A steel strap, 3 mm thick and 18.5 wide, locks a tilting table by friction. One end has an 8.0 mm round eye and the other an 8.4 mm slot. An M6 x 16 button-head screw, head 10.5 across and 3.3 high, clamps each end against the flat side of a plate. We want one part that goes under either head, centres the strap on the screw and spreads the clamping force beside the slot.

Loosened half a turn, the strap has to swing and slide freely. Locked, it carries up to 1.1 kN. The strap's back lies on the plate, and nothing, screw head included, may stand more than 9.3 mm out from there. Coolant reaches it. Two per table, so 400 a year.

The same part has to centre the strap and press on it, so it is a washer with a spigot, turned in one piece from C45 bar and blackened.

The spigot is 7.95 mm across, which runs in the 8.0 eye and the 8.4 slot. It is 2.5 mm long in a 3 mm strap. If it reached the plate, the screw would clamp the spigot and leave the strap loose.

The 16 mm flange covers 3.8 mm of strap on each side of the slot and stays inside the strap's width. At 2.5 mm thick, strap, washer and head add up to 8.8 mm, within the 9.3. The bore is 6.1 for the M6 screw, and the outer rim has a 0.5 mm chamfer. The bore's edge under the head has one too, which opens it to 7.1: the fillet under an M6 head can be up to 6.8 mm across, 0.7 more than the bore, so on a sharp edge the head would ride and not lie flat.

The part in FreeCAD (millimetres):

```python
"""Clamp washer."""

import FreeCAD as App
import Part
from FreeCAD import Vector

PIVOT_D = 8
WASHER_D, WASHER_T, WASHER_BORE = 16, 2.5, 6.1
SPIGOT_D, SPIGOT_L = PIVOT_D - 0.05, 2.5  # runs in the eye or the slot, and stops short of the strap's back

washer = Part.makeCylinder(WASHER_D / 2, WASHER_T)
spigot = Part.makeCylinder(SPIGOT_D / 2, SPIGOT_L, Vector(0, 0, -SPIGOT_L))
bore = Part.makeCylinder(WASHER_BORE / 2, SPIGOT_L + WASHER_T, Vector(0, 0, -SPIGOT_L))
body = washer.fuse(spigot).cut(bore)

top = max(body.Faces, key=lambda f: f.CenterOfMass.z)
result = body.makeChamfer(0.5, top.Edges)  # the rim, and the bore's edge, which must clear the fillet under the screw's head
Part.show(result)
```
